On a seedling rack, the upper tray needs bracing to the frame of the lower one. Four braces per vehicle, 4,000 a year.

Datum: the lower fixing point, a 6.6 mm cross hole through an 18 mm tube. The upper fixing point is an M6 thread in a 5 mm thick rail, 385 mm away and 51° above horizontal. The tube's side and the rail's face lie in one upright plane, and the brace goes on the outside of it. It sets the vehicle's width there, so keep within 8 mm of that plane. The upper screw has a 14 mm flange, is 10 mm long under its head and should fill the rail's thread.

A loaded tray on a bump pushes or pulls one brace with 300 N. The rack doesn't move in use. It stands outdoors.

Both fixing points lie in one plane, so a straight flat bar does the job without a bend.

The thickness is 5 mm: the 10 mm screw passes it and then fills the rail's 5 mm of thread. The bar also stays inside the 8 mm. The screw heads on it don't: they stand out to 5 + 6 = 11 mm, so the vehicle's width counts from them.

The risk is buckling sideways. At 26 mm wide, the bar's weak-axis stiffness gives π² × 210,000 × 271 / 385² = 3.8 kN, over twelve times the 300 N. Beside a hole, 19.4 × 5 = 97 mm² is left, so the direct stress is only 3 MPa. But the bar lies 9 + 2.5 = 11.5 mm off the tube's middle, and if it took all of that moment it would bend with 300 × 11.5 / (19.4 × 5² / 6) = 43 MPa. The 46 MPa together is a fifth of S235's yield strength.

Each end runs 14 mm past its hole and is rounded to 12 mm, because people reach past it. The lower hole is 6.6 mm, normal clearance for M6. With the tube's hole and a round upper one, that would take up only 3 × 0.3 = 0.9 mm either way along the bar, but welded frames can be 2 mm out over 385 mm, so some braces wouldn't go on. The upper hole is therefore a slot along the bar, 6.6 mm wide and 9 mm long, which takes up 0.9 + 1.2 = 2.1 mm. The screw's flange covers the slot. Tightened to 8 N m, the screw grips with about 6.7 kN, and even at a friction of 0.1 that holds 670 N against the 300 N.

The bar is laser-cut S235, powder coated. Sharp cut edges would hurt hands and thin the coat, so they are broken by 0.5 mm, and any cutting scale is taken off, before coating.

CAD program (build123d, mm):

```python
"""Rack link, drawn lying along x. Origin: the lower hole's axis at mid-thickness, 2.5 mm outside the plane of the tube and rail"""

from math import acos, sin, tan
from build123d import *

def rect(u0, u1, v0, v1, r=0):
    return [(u0, v0, r), (u1, v0, r), (u1, v1, r), (u0, v1, r)]


Y = Vector(0, 1, 0)
CUT = Mode.SUBTRACT
CLEAR = {3: 3.4, 4: 4.5, 5: 5.5, 6: 6.6, 8: 9, 10: 11, 12: 13}  # ISO 273 clearance holes
RACK_LINK = 385
RACK_LINK_T = 5
SLOT = 9  # length of the upper hole, for welded frames up to 2 mm out


def beside(y):
    """u is x and v is z; the normal points to -y."""
    return Plane.XZ.offset(-y)


def runs(points, radii, closed):
    """Lines through the points, joined by tangent arcs."""
    edges, ends = [], []
    for k, (point, r) in enumerate(zip(points, radii)):
        if r and (closed or 0 < k < len(points) - 1):
            back, on = (points[k - 1] - point).normalized(), (points[(k + 1) % len(points)] - point).normalized()
            half = acos(back.dot(on)) / 2
            ends.append((point + back * r / tan(half), point + (back + on).normalized() * (r / sin(half) - r), point + on * r / tan(half)))
        else:
            ends.append((point,))
    for k, corner in enumerate(ends):
        if len(corner) == 3:
            edges.append(Edge.make_three_point_arc(*corner))
        if closed or k < len(ends) - 1:
            edges.append(Edge.make_line(corner[-1], ends[(k + 1) % len(ends)][0]))
    return Wire(edges)


def outline(plane, corners):
    points = [plane.from_local_coords((c[0], c[1], 0)) for c in corners]
    return Face(runs(points, [c[2] if len(c) > 2 else 0 for c in corners], True))


def pad(plane, corners, depth, mode=Mode.ADD):
    extrude(outline(plane, corners), amount=depth, dir=plane.z_dir, mode=mode)


def rods(points, way, d, length, mode=Mode.ADD):
    add([Solid.make_cylinder(d / 2, length, Plane(p, z_dir=way)) for p in points], mode=mode)


def drill(points, way, d, depth):
    rods(points, way, d, depth, CUT)


with BuildPart() as part:
    pad(beside(RACK_LINK_T / 2), rect(-14, RACK_LINK + 14, -13, 13, 12), RACK_LINK_T)
    drill([(0, -RACK_LINK_T / 2, 0)], Y, CLEAR[6], RACK_LINK_T)
    pad(beside(RACK_LINK_T / 2), rect(RACK_LINK - SLOT / 2, RACK_LINK + SLOT / 2, -CLEAR[6] / 2, CLEAR[6] / 2, 3.2), RACK_LINK_T, CUT)

result = part.part
```
